- One of two parallel rods on a robot's gripper that slide along a sample tray's sides, close on it, and carry it.
- The tray is 500 mm long, weighs 10 kg full, and has an open channel 26 mm high along each side. The rod must find the channel even when the tray stands a few millimetres askew.
- The rod sits 100 mm deep in an aluminium holder, 40 mm wide. The hole is reamed to suit, and set screws clamp the rod.
- The tray begins about 50 mm from the holder. No more than 680 mm may stand free, to clear the back of the rack.
- Worst load: 244 N across the rod at the tray's middle, 300 mm from the holder, when the tray is tipped sideways.
- Wet rock dust; the rod must not shed rust or paint into samples.
- Two per robot, 3,000 a year.

Clean samples rule out coatings, which would rub off in the channel, so the rod is bare 304 stainless. I take bright bar, which already has its size and finish, and turn only the ends.

Stiffness sets the diameter. At 22 mm, 244 N at 300 mm gives 73 N m and 70 MPa, and the rod gives about 1 mm under the load. A 16 mm rod would see 182 MPa, close to where 304 yields, and give 3.5 mm. In the 26 mm channel, 22 mm still leaves 4 mm of play.

The rod is 709 mm long, so 609 mm stand free: the tray's 500, the gap before it, and some 60 beyond. The last 14 mm taper to 10 mm across, so the tip finds a tray that stands up to 8 mm off. The rear 105 mm are turned 0.05 mm under size, so the rod slides into its reamed hole and can be changed after a crash.

CAD program (build123d, mm):

```python
"""Fork rod. z runs from its rear end to its tip; the holder's mouth is at z = 100."""

import math
from collections import namedtuple
from build123d import *

Seat = namedtuple("Seat", "at d depth inner above fit", defaults=(0, 0, 10, False))  # round face or bore; inner is open before
Flat = namedtuple("Flat", "at w h r above", defaults=(25, 10))  # milled rectangle
Journal = namedtuple("Journal", "at d length shoulder root")  # a stub, milled round, with a radius at its shoulder


def polar(r, angle, centre=(0, 0)):
    return centre[0] + r * math.cos(math.radians(angle)), centre[1] + r * math.sin(math.radians(angle))


def oblong(x0, x1, y0, y1, r):
    """The four corner circles of a rounded rectangle."""
    return (x0 + r, y0 + r, r), (x1 - r, y0 + r, r), (x1 - r, y1 - r, r), (x0 + r, y1 - r, r)


HERE = Location()
PLAY = 0.05
LEAD_IN = 0.8
UNION_END = 112
MOUNT_SIZE, GRIPPER_SIZE = (220, 140, 70), (284, 168, 122)
FINGER_T = 20
TINE_D = 22
TINE_TIP = 1088
TINE_GRIP = 100
JAW_PROUD = 8
HOLDER_SIZE = (40, 54, 147)
CUT = Mode.SUBTRACT


def polygon(points):
    return Face(Wire.make_polygon([(x, y, 0) for x, y in points]))


def belt(circles, inset=0):
    """The outline of a belt laid anticlockwise round circles (x, y, r); a negative r is a hollow corner."""
    circles = [(Vector(x, y), r - inset) for x, y, r in circles]
    spans = []
    for (a, ra), (b, rb) in zip(circles, circles[1:] + circles[:1]):
        turn = math.degrees(math.atan2((b - a).Y, (b - a).X) - math.acos((ra - rb) / (b - a).length))
        spans.append((a + Vector(polar(ra, turn)), b + Vector(polar(rb, turn)), turn))
    edges = []
    for (centre, r), (_, start, before), (end, onward, after) in zip(circles, spans[-1:] + spans, spans):
        swept = (after - before) % 360 - 360 * (r < 0)
        edges += [Edge.make_three_point_arc(start, centre + Vector(polar(r, before + swept / 2)), end), Edge.make_line(end, onward)]
    return Face(Wire(edges))


def chamfered(profile, size=LEAD_IN):
    """An anticlockwise (r, z) profile with its square outer corners broken."""
    points = []
    for before, corner, after in zip(profile[-1:] + profile, profile, profile[1:] + profile[:1]):
        a, b = Vector(before) - Vector(corner), Vector(after) - Vector(corner)
        if corner[0] and abs(a.dot(b)) < 1e-6 and b.cross(a).Z > 0 and min(a.length, b.length) > 2 * size:
            points += [tuple(Vector(corner) + side.normalized() * size)[:2] for side in (a, b)]
        else:
            points.append(corner)
    return points


def spun(profile, at=HERE):
    return at * Solid.revolve(Plane.XZ * polygon(profile), 360, Axis.Z)


def turn(profile, at=HERE, mode=Mode.ADD):
    """Revolves an (r, z) profile about the place's z."""
    revolve(at * (Plane.XZ * polygon(profile)), Axis(at), mode=mode)


def hole_profile(hole):
    """Half the section of a hole, with its drill's point."""
    r, core = hole.d / 2, (hole.d - hole.pitch) / 2
    wall = [(0, hole.above + 0.5), (r, hole.above + 0.5), (r, -hole.depth)]
    if hole.kind == "tap":
        wall += [(core, -hole.depth), (core, -hole.depth - 2 * hole.pitch)]
    return wall + [(0, wall[-1][1] - (0 if hole.kind == "flat" else core / math.tan(math.radians(hole.point / 2))))]


def machine(cuts):
    """Cuts faces, seats, journals and holes."""
    faces, holes = [], []
    for cut in cuts:
        if isinstance(cut, Flat):
            outline = belt(oblong(-cut.w / 2, cut.w / 2, -cut.h / 2, cut.h / 2, cut.r))
            faces.append(cut.at * Solid.extrude(outline, (0, 0, cut.above)))
        elif isinstance(cut, Seat):
            r = cut.d / 2
            mouth = [(r, -LEAD_IN), (r + 1.5 * LEAD_IN, LEAD_IN / 2)] if cut.fit else [(r, cut.above)]
            faces.append(spun([(0, -cut.depth), (r, -cut.depth), *mouth, (0, mouth[-1][1])], cut.at))
        elif isinstance(cut, Journal):
            r, top = cut.d / 2, cut.length + LEAD_IN
            waste = spun([(r, 0), (cut.shoulder / 2, 0), (cut.shoulder / 2, top), (r - 2 * LEAD_IN, top), (r, top - 2 * LEAD_IN)])
            faces.append(cut.at * waste.fillet(cut.root, waste.edges().filter_by(GeomType.CIRCLE).group_by(Axis.Z)[0].sort_by(SortBy.RADIUS)[:1]))
        else:
            holes += [spun(hole_profile(cut), cut.at * Pos(*point)) for point in cut.points]
    for tools in filter(None, (faces, holes)):
        add(tools, mode=CUT)


HOLDER_Z = UNION_END + MOUNT_SIZE[2] + GRIPPER_SIZE[2] + JAW_PROUD + FINGER_T
TINE_Z = HOLDER_Z + HOLDER_SIZE[2] - TINE_GRIP
TINE_PROFILE = chamfered([(0, 0), ((TINE_D - PLAY) / 2, 0), ((TINE_D - PLAY) / 2, TINE_GRIP + 5), (TINE_D / 2, TINE_GRIP + 6),
                          (TINE_D / 2, TINE_TIP - TINE_Z - 14), (5, TINE_TIP - TINE_Z), (0, TINE_TIP - TINE_Z)])
profile = TINE_PROFILE
cuts = ()

with BuildPart() as piece:
    turn(profile)
    machine(cuts)

result = piece.part
```
